Between each wrist housing of a robot arm and its plastic cap we want a bright guard ring. It should take the knocks at that edge and show where the cap comes off.

Both neighbours meet it on flat, parallel faces. Their outline is an oval, 101.1 mm along x and 95 mm along y, centred on the datum. The housing has three bosses, 10 mm across, with M3 threads 6 mm deep, at (-43, 0), (14, 38.5) and (14, -38.5). The cap has matching columns with 2.5 mm floors, and its screws pass through the ring. A motor with its brake, 63 mm across, stands up through the middle. Its axis passes through the datum and leans 20 degrees toward +x on the cap's side. It carries a circuit board, 62 mm across, just beyond the ring, and cables run down beside it. All of these must stay free.

No load beyond the screws' clamping. Indoor use, often handled. Three joints of the arm use it, so 750 a year.

Both faces are flat and parallel, so the ring is a profile cut by laser from 5 mm sheet. Aluminium 5052 stays bright indoors without paint that could chip, and tumbling takes the sharp edges off where hands touch it.

The outside follows the neighbours' oval. The band is only 4 mm wide, which keeps the middle open for motor, board and cables. That is too narrow for the screws, so three round lugs, 11 mm across, reach inward over the bosses. Clamping then goes straight from column to boss through solid metal.

The holes are 4.5 mm for M3 screws, so the ring can be shifted until its edge lines up with both neighbours. With a 12 mm screw, 12 - 2.5 - 5 = 4.5 mm is left in the thread.

The model, in CadQuery:

```python
"""Wrist housing ring."""

import math
import cadquery as cq

M4 = 4
CLEAR = {M4: 4.5}

COVER_BOSS_D = 10
WRIST_R = 47.5
RIM_SLANT, TRIM_T, TRIM_W = 20, 5, 4
cover_screws = [(-43, 0), (14, 38.5), (14, -38.5)]

radius = WRIST_R
long = radius / math.cos(math.radians(RIM_SLANT))
ring = (
    cq.Sketch()
    .ellipse(long, radius)
    .ellipse(long - TRIM_W, radius - TRIM_W, mode="s")
    .push(cover_screws)
    .circle(COVER_BOSS_D / 2 + 0.5)
    .circle(CLEAR[M4] / 2, mode="s")
    .reset()
    .clean()
)

result = cq.Workplane("XY").placeSketch(ring).extrude(TRIM_T)
```
